This is the vessel of a single-use desalting spin column. Heights are in mm above the outlet's tip.

- Hold 2 mL of beads on a porous disc, Ø7.0 × 1.5, whose underside lies at 9.0. Leave room for 0.7 mL of sample.
- Hang at 69.4 on the rim of a tube with a bore of 14.5 to 15 and an outside of 16.9. Let the tube's air escape.
- Outlet closure: round internal thread 4.5 × 0.75 from 0.95 to 5.0, and a 90° conical seat, Ø2.6 at height 0. It is closed at 80 N mm.
- Top closure: roof at 82.3, internal thread 18.2 × 1.5 with two starts from 74.8 to 81.8, and a sealing lip of Ø15.0 reaching down to 78.3. Its plain skirt, Ø19.4 inside, reaches down to 72.8.
- Spinning at 1,500 × g puts 10 bar on the disc and 103 N on the tube's rim.
- Buffer inside, ethanol wipes outside.
- 200,000 a year.

The body must be long, thin-walled and tight at both ends, so I mould it in polypropylene around one core piloted through the outlet.

The bore grows from 6.85 to 7.8 mm, which holds the beads in 47.7 mm and gives the core 0.54° of draft. The disc is pressed in by 0.15 mm. A ledge and four ribs carry its 37 N. The wall beside it is 1.08 mm, so 10 bar gives 3.7 MPa at the bore.

A flare leads to a Ø14.3 bulb that centres the body in the tube. The Ø16.8 collar rests on the rim, with a groove across it for air. Cut into the collar alone, the groove would open only from Ø14.8 outwards, because the fillet under the collar would close its inner end; the rim of a tube with a 14.5 bore would cover that end by 0.14 mm and could trap the air. So the groove starts at the bulb, Ø14.4, and reaches from 69.2 to 69.65. It cuts through the fillet, is 0.25 mm deep in the collar, and stays open by 0.05 mm inside that rim.

At the top, a Ø14.8 land squeezes the lip by 0.2 mm. Above it the mouth opens to Ø15.4, so the lip comes free early. At the bottom, a 90° cone meets the seat, and a plain Ø3.8 end leads the thread in. A 0.8 mm band under the neck thread takes two opposite gates.

CAD program (CadQuery, mm):

```python
"""Tall body."""

from math import radians, tan
import cadquery as cq

DRAFT = 0.6  # degrees
TAPER = 2 * tan(radians(DRAFT))  # the same, on a diameter
LEAD_IN = 0.5
BREAK = 0.2
SHOULDER = 1.3  # thickness of the step that rests on the tube
VENT_W, VENT_H = 0.8, 0.25  # groove under that step, which lets the air out of the tube
TIP_D, SPIGOT_D, SPIGOT_H = 2.6, 3.8, 1.25  # plain end, which leads the thread in
CONE_H = (SPIGOT_D - TIP_D) / 2  # its 90 degree sealing cone is too blunt to wedge: 19 MPa at 150 N mm
NOZZLE_D = 4.5
NOZZLE_H = 6.6
BARREL_Z, BARREL_D0, BARREL_D1 = 8.6, 9, 9.5
FLARE_Z, FLARE_R, BULB_Z, BULB_D = 61.2, 4, 65.2, 14.3  # the bulb enters a 15 mL conical tube
COLLAR_Z, COLLAR_D = 69.4, 16.8  # the collar rests on that tube's rim
RIM_Z, MOUTH_D, MOUTH_H = 82.3, 15.4, 2
LAND_D, LAND_DEPTH = 14.8, 2.6  # the lip seals here, this far below the rim
NECK_D, NECK_PITCH, NECK_STARTS, NECK_TURNS, NECK_LAND = 18.2, 1.5, 2, 2, 1.5  # neck thread
RUN_OUT, GATE_BAND = 0.7, 0.8  # of that thread, and the band under it that carries the gates, clear of the cap
NECK_LEAD, FLANK = NECK_STARTS * NECK_PITCH, (NECK_D - COLLAR_D) / 4
THREAD_TOP = RIM_Z - NECK_LAND
THREAD_END = THREAD_TOP - NECK_TURNS * NECK_LEAD - RUN_OUT
BAND_Z = THREAD_END - GATE_BAND
TALL_WALL, TALL_SEAT_Z, TALL_BORE_D = 0.9, 9, 7.8  # the bore has over 0.5 degrees of draft from the seat up
OUTLET_D, THROAT_D = 1.4, 1.8
LIP_H = 4
FRIT_D, FRIT_T, FRIT_PRESS = 7, 1.5, 0.15  # the porous disc, and how far its seat squeezes it
SEAT_D = FRIT_D - FRIT_PRESS
LEDGE, SUPPORTS, SUPPORT_W = 0.6, 4, 0.6


def half_section(*outline):
    """Closed outline through (diameter, height) points, to revolve about Z."""
    return cq.Workplane("XZ").polyline([(d / 2, z) for d, z in outline]).close()


def rim(part, d, z):
    """The round edge of diameter d at height z."""
    circles = part.edges("%CIRCLE")
    return circles.filter(lambda e: abs(2 * e.radius() - d) < 0.01 and abs(e.Center().z - z) < 0.01).vals()


def frit_seat(z):
    """Outline of the ledge and the seat."""
    return (SEAT_D - 2 * LEDGE, z), (SEAT_D, z), (SEAT_D, z + FRIT_T)


def vent(inner_d, outer_d, z):
    """The groove across the back of a step, and through the fillet under it."""
    plane = cq.Workplane("XY", origin=(0, 0, z - BREAK))
    groove = plane.box(VENT_W, outer_d / 2 + BREAK, BREAK + VENT_H, centered=(True, False, False))
    return groove.cut(plane.circle(inner_d / 2).extrude(BREAK + VENT_H))


def ribs(count, width, *outline):
    """Equal ribs round Z, of a section through (diameter, height) points."""
    rib = half_section(*outline).extrude(width / 2, both=True)
    return [rib.rotate((0, 0, 0), (0, 0, 1), 360 / count * (i + 0.5)) for i in range(count)]


def frit_supports(throat_d, throat_z, seat_z):
    """Radial ribs in the funnel, which carry the frit during a spin."""
    return ribs(SUPPORTS, SUPPORT_W, (throat_d, throat_z), (SEAT_D, seat_z - BREAK), (SEAT_D, seat_z), (throat_d + 2 * BREAK, seat_z))


bulb_top = BULB_D + TAPER * (COLLAR_Z - BULB_Z)
bulb_bore, neck_bore = BULB_D - 2 * TALL_WALL, LAND_D - TAPER * (RIM_Z - COLLAR_Z)
collar_top, spigot_top = COLLAR_D + TAPER * (BAND_Z - COLLAR_Z), SPIGOT_D + TAPER * (SPIGOT_H - CONE_H)
supports = frit_supports(THROAT_D + BREAK, NOZZLE_H, TALL_SEAT_Z)

# Nozzle, barrel, bulb, collar and neck
body = half_section(
    (0, 0), (TIP_D, 0), (SPIGOT_D, CONE_H), (spigot_top, SPIGOT_H), (NOZZLE_D, SPIGOT_H + BREAK), (NOZZLE_D, NOZZLE_H),
    (BARREL_D0, BARREL_Z), (BARREL_D1, FLARE_Z), (BULB_D, BULB_Z), (bulb_top, COLLAR_Z),
    (COLLAR_D, COLLAR_Z), (collar_top, BAND_Z - FLANK), (NECK_D, BAND_Z), (NECK_D, THREAD_TOP),
    (COLLAR_D, THREAD_TOP + FLANK), (COLLAR_D, RIM_Z), (0, RIM_Z)).revolve()
body = body.newObject(rim(body, BARREL_D1, FLARE_Z) + rim(body, BULB_D, BULB_Z)).fillet(FLARE_R)
body = body.newObject(rim(body, BARREL_D0, BARREL_Z) + rim(body, NOZZLE_D, NOZZLE_H)).fillet(LEAD_IN)
body = body.newObject(rim(body, bulb_top, COLLAR_Z)).fillet(BREAK)
body = body.cut(vent(bulb_top, COLLAR_D, COLLAR_Z))

# Outlet, funnel, frit seat, bed, reservoir, sealing land and mouth
body = body.cut(half_section(
    (0, 0), (OUTLET_D, 0), (THROAT_D, NOZZLE_H), *frit_seat(TALL_SEAT_Z), (TALL_BORE_D, FLARE_Z),
    (bulb_bore, BULB_Z + BREAK), (bulb_top - 2 * TALL_WALL, COLLAR_Z + LEAD_IN), (neck_bore, COLLAR_Z + SHOULDER),
    (LAND_D, RIM_Z - LIP_H), (LAND_D, RIM_Z - LAND_DEPTH), (MOUTH_D, RIM_Z - MOUTH_H), (MOUTH_D + TAPER * MOUTH_H, RIM_Z),
    (0, RIM_Z)).revolve())
body = body.newObject(rim(body, TALL_BORE_D, FLARE_Z) + rim(body, bulb_bore, BULB_Z + BREAK)).fillet(FLARE_R)
for support in supports:
    body = body.union(support)

result = body
```
